A robot arm kit for schools is dressed with hinged strips that hang from its pedestal and curve out onto its foot. Children make each strip from eight identical links.

- Link joins link at a pitch of 12 mm. A child snaps the joint together and apart with no more than 30 N.
- Each joint bends at least 15° toward the strip's outer face, and holds its curve under the strip's own weight.
- The top link sits on two kit pins, 16 mm apart across the strip and midway between its joints. Their holes are 4.9 mm, with 6.2 mm counterbores at both ends and seats 6.4 mm apart, in a layer 8 mm thick.
- The strip may be up to 40 mm wide.
- Dry indoor use, with no load but handling.
- 320,000 a year.

The joint has to spring again and again in small hands, so the link is moulded in acetal. One end has a 2.5 mm bar between two cheeks, the other a hook 10 mm wide with a wall of 0.98 mm. The hook's bore is 0.06 mm tight on the bar, and that friction keeps the curve. Only the free jaw has a barb, which reaches 0.3 mm over the bar and leaves a mouth of 2.17 mm. I estimate 24 N to close it, still to be tested.

The plate is 10.6 mm long, so neighbours are 1.4 mm apart. Its ribs stand 4.9 mm above the hinge line, and a 15° bend closes 2 × 4.9 × tan 7.5° = 1.3 mm of that gap.

The plate is only 1.4 mm thick, with ribs outside. Two octagonal pads outside and two round bosses inside give the pin holes their full 7.8 mm. The mould parts through the hinges, and a slide forms the jaws.

The model, in CadQuery:

```python
"""Track link. x runs down the strip and z outward; the hook at +x snaps over the next link's bar."""

import math
import cadquery as cq

BOTH = (-1, 1)
PITCH = 8
BEAM_W = 7.4
BEAM_T = 7.8
HOLE = 4.9
CBORE = 6.2
SEAT = 3.2  # from a hole's middle to the floor of its counterbores
DRAFT = 0.6
LEAN = math.tan(math.radians(DRAFT))
TRACK_PITCH, TRACK_W, TRACK_PLATE = 12, 38, 10.6
PLATE_LOW, PLATE_TOP, GROUSER_W = 1.2, 2.6, 1
HINGE_Z, HINGE_BAR, HINGE_GRIP = -1, 2.5, 0.06  # the hook springs on the bar, and its friction keeps the strip's curve
HOOK_W, HOOK_R = 10, 2.2
HOOK_BARB, HOOK_LAND, HOOK_LEAD = 0.3, 1.1, 0.5  # only the hook's free jaw has a barb: its reach over the bar, its depth, and the flare of its lead-in
CHEEK_T, CHEEK_R = 1.5, 2


def drafted(d, at, z0, z1):
    """The disc drawn from z0 down to z1, narrowing by the draft."""
    height = z0 - z1
    return cq.Workplane(
        obj=cq.Solid.makeCone(d / 2, d / 2 - height * LEAN, height, cq.Vector(*at, z0), cq.Vector(0, 0, -1))
    )


def pin_hole(lead=1):
    """Through a beam: a waist in the middle, a counterbore at each end."""
    half = [(HOLE / 2 + SEAT * LEAN, SEAT), (CBORE / 2, SEAT), (CBORE / 2 + lead * LEAN, SEAT + lead), (0, SEAT + lead)]
    profile = [(r, -z) for r, z in half[::-1]] + [(HOLE / 2, 0)] + half
    return cq.Workplane("XZ").polyline(profile).close().revolve(360, (0, 0), (0, 1))


HOOK_AT, BAR_AT = (TRACK_PITCH / 2, 0, HINGE_Z), (-TRACK_PITCH / 2, 0, HINGE_Z)
TRACK_NOTCH = TRACK_PITCH / 2 - HOOK_R - 0.8  # where the notch for the next hook ends


def hook_mouth(width):
    seat, barb, rim = (HINGE_BAR - HINGE_GRIP) / 2, HINGE_BAR / 2 - HOOK_BARB, -HOOK_R - 0.1
    plane = cq.Workplane("XZ", origin=HOOK_AT)
    opening = (
        plane.polyline([(-seat, 0), (-seat, rim), (barb + HOOK_LEAD, rim), (barb, -HOOK_LAND), (barb, 0)])
        .close()
        .extrude(width / 2, both=True)
    )
    return cq.Workplane("XZ", origin=HOOK_AT).circle(seat).extrude(width / 2, both=True).union(opening)


def track_plate(low, top):
    notch = (
        cq.Workplane("XY", origin=(-TRACK_NOTCH - PITCH / 2, 0, low))
        .rect(PITCH, HOOK_W + 0.4)
        .extrude(top - low)
    )
    return cq.Workplane("XY", origin=(0, 0, low)).rect(TRACK_PLATE, TRACK_W).extrude(top - low).cut(notch)


grouser_x, grouser_y = (TRACK_PLATE - GROUSER_W) / 2, (TRACK_W / 2 + 6.5) / 2
grousers = (
    cq.Sketch()
    .push([(grouser_x * i, grouser_y * j) for i in BOTH for j in BOTH])
    .rect(GROUSER_W, TRACK_W / 2 - 6.5)
    .reset()
    .push([(0, (TRACK_W / 2 + 11) / 2 * s) for s in BOTH])
    .rect(GROUSER_W, TRACK_W / 2 - 11)
    .reset()
    .push([(3.4, 0)])
    .rect(GROUSER_W, HOOK_W + 3.4)
    .reset()
    .push([(0, PITCH * s) for s in BOTH])
    .regularPolygon(4.4, 8, 22.5)
    .reset()
    .clean()
)

part = track_plate(PLATE_LOW, PLATE_TOP).union(
    cq.Workplane("XY", origin=(0, 0, PLATE_TOP))
    .placeSketch(grousers)
    .extrude(BEAM_T / 2 - PLATE_TOP)
    .intersect(track_plate(PLATE_TOP, BEAM_T / 2))
)
for s in BOTH:
    part = part.union(drafted(BEAM_W + 0.1, (0, PITCH * s), PLATE_LOW, -BEAM_T / 2))

hook = cq.Workplane("XZ", origin=HOOK_AT).circle(HOOK_R).extrude(HOOK_W / 2, both=True)
neck = (
    cq.Workplane("XZ", origin=HOOK_AT)
    .center(-HOOK_R / 2, (PLATE_TOP - HINGE_Z) / 2)
    .rect(HOOK_R, PLATE_TOP - HINGE_Z)
    .extrude(HOOK_W / 2, both=True)
)
part = part.union(hook.union(neck))

for s in BOTH:
    cheek_at = (BAR_AT[0], (HOOK_W + CHEEK_T + 0.4) / 2 * s, HINGE_Z)
    web = (
        cq.Workplane("XZ", origin=cheek_at)
        .polyline([(0, -CHEEK_R), (4, -CHEEK_R), (4, PLATE_LOW - HINGE_Z), (0.7, PLATE_LOW - HINGE_Z), (0, CHEEK_R)])
        .close()
        .extrude(CHEEK_T / 2, both=True)
    )
    cheek = cq.Workplane("XZ", origin=cheek_at).circle(CHEEK_R).extrude(CHEEK_T / 2, both=True).union(web)
    part = part.union(cheek)

part = part.union(cq.Workplane("XZ", origin=BAR_AT).circle(HINGE_BAR / 2).extrude((HOOK_W + 1) / 2, both=True))
part = part.cut(hook_mouth(HOOK_W))
for s in BOTH:
    part = part.cut(pin_hole().translate((0, PITCH * s, 0)))
part = part.cut(
    cq.Workplane("XY", origin=(0, 0, PLATE_TOP)).circle(2.4).extrude(0.4, both=True)
)  # the round dimple between the holes

result = part
```
